- The rotating top of a drone's outrunner motor: it joins magnet ring, shaft and propeller hub, and should move cooling air, since the windings give off about 170 W.
- Heights are from the top face of the upper bearing's inner ring, on which it stands. That ring is 17.1 mm across; the outer ring and its housing are level with it and stand still.
- Shaft: 12.04 mm press seat, with a 14 mm head that sits at height 12.
- Magnet ring: 92 mm bore, 96 mm outside, top edge at 5.5; it is bonded on. Magnets and stator core end at height 1, and clear each other by 0.5 mm.
- Windings reach height 3.5 between radii 31 and 41.5.
- The hub sits at height 12 on four M4 screws at (±11, ±11).
- Heads of the blade bolts hang down to 11.5 around radius 36. The part must stop them dropping out.
- 260 N of thrust, 11 N m, 4,200 rpm; rain and dust.
- 6,000 a year.

A running gap of 0.5 mm decides how this is made. The shaft bore and the spigot for the magnet ring are turned in one chucking from 6061-T6 bar, so they share an axis. The pocket, slots and holes are milled afterwards.

Twelve radial slots, 12 mm wide, make the underside a fan. Air leaves under the lip through openings 3 mm high, 12 × 12 × 3 = 432 mm² in all. A 1.5 mm skin closes the slots on top.

Every third slot runs further in, between the hub's screws, and still leaves 4.1 mm of metal beside each tapped hole. The pocket's ceiling is at height 5, which clears the windings by 1.5 mm.

Only the centre rises to the hub's seat at 12. Further out the top is at 10, so the blade bolts' heads have 1.5 mm of room but cannot fall out.

The part in CadQuery (millimetres):

```python
"""Bell. It stands on the bearing's inner ring at z = 44, so a height in the brief is z - 44."""

import cadquery as cq

LEAD_IN = 0.5  # chamfer at the mouth of a fit
CARRIER_Z = (11, 19, 44)
BELL_R, BELL_LIP_Z, BELL_TOP, BELL_BOSS_R = 48, (52.5, 54), 56, 21
BELL_SKIRT_Z, BELL_POCKET = (46, 49.5), (22, 43, 49)
FAN_SLOTS, FAN_SLOT_WIDE, FAN_SLOT_R = 12, 12, (16, 30, 30)  # the bell is a radial fan, which blows out under its lip; every third slot runs in between the hub's screws
SHAFT_D = 12
HUB_BOLTS = [(x, y) for x in (-11, 11) for y in (-11, 11)]

RING_BORE_R = BELL_R - 2
BELL_UNDERSIDE = [(8, CARRIER_Z[2]), (8, BELL_SKIRT_Z[0]), (RING_BORE_R - LEAD_IN, BELL_SKIRT_Z[0]), (RING_BORE_R - 0.03, BELL_SKIRT_Z[0] + LEAD_IN), (RING_BORE_R - 0.03, BELL_SKIRT_Z[1]),
                  (BELL_R, BELL_SKIRT_Z[1]), (BELL_R, BELL_LIP_Z[0]), (BELL_R + 0.6, BELL_LIP_Z[0])]
BELL_TOPSIDE = [(BELL_R + 0.6, BELL_LIP_Z[1] - 0.5), (BELL_R, BELL_LIP_Z[1]), (BELL_BOSS_R + 2, BELL_LIP_Z[1]), (BELL_BOSS_R, BELL_TOP)]


def make_bell():
    bell = (
        cq.Workplane("XZ")
        .polyline([(SHAFT_D / 2, CARRIER_Z[2]), *BELL_UNDERSIDE, *BELL_TOPSIDE, (SHAFT_D / 2, BELL_TOP)])
        .close()
        .revolve(360, (0, 0, 0), (0, 1, 0))
    )
    skirt = cq.Workplane("XY", origin=(0, 0, BELL_SKIRT_Z[0]))
    bell = bell.cut(skirt.circle(BELL_POCKET[1]).circle(BELL_POCKET[0]).extrude(BELL_POCKET[2] - BELL_SKIRT_Z[0]))
    for k, r in enumerate(FAN_SLOT_R):
        slots = (
            skirt.polarArray((r + BELL_R + 2) / 2, 360 / FAN_SLOTS * k, 360, FAN_SLOTS // len(FAN_SLOT_R))
            .slot2D(BELL_R + 2 - r + FAN_SLOT_WIDE, FAN_SLOT_WIDE)
            .extrude(BELL_LIP_Z[0] - BELL_SKIRT_Z[0])
        )
        bell = bell.cut(slots)
    bolts = (
        cq.Workplane("XY", origin=(0, 0, CARRIER_Z[2]))
        .pushPoints(HUB_BOLTS)
        .circle(4 / 2)  # M4
        .extrude(BELL_TOP - CARRIER_Z[2])
    )
    return bell.cut(bolts)


result = make_bell()
```
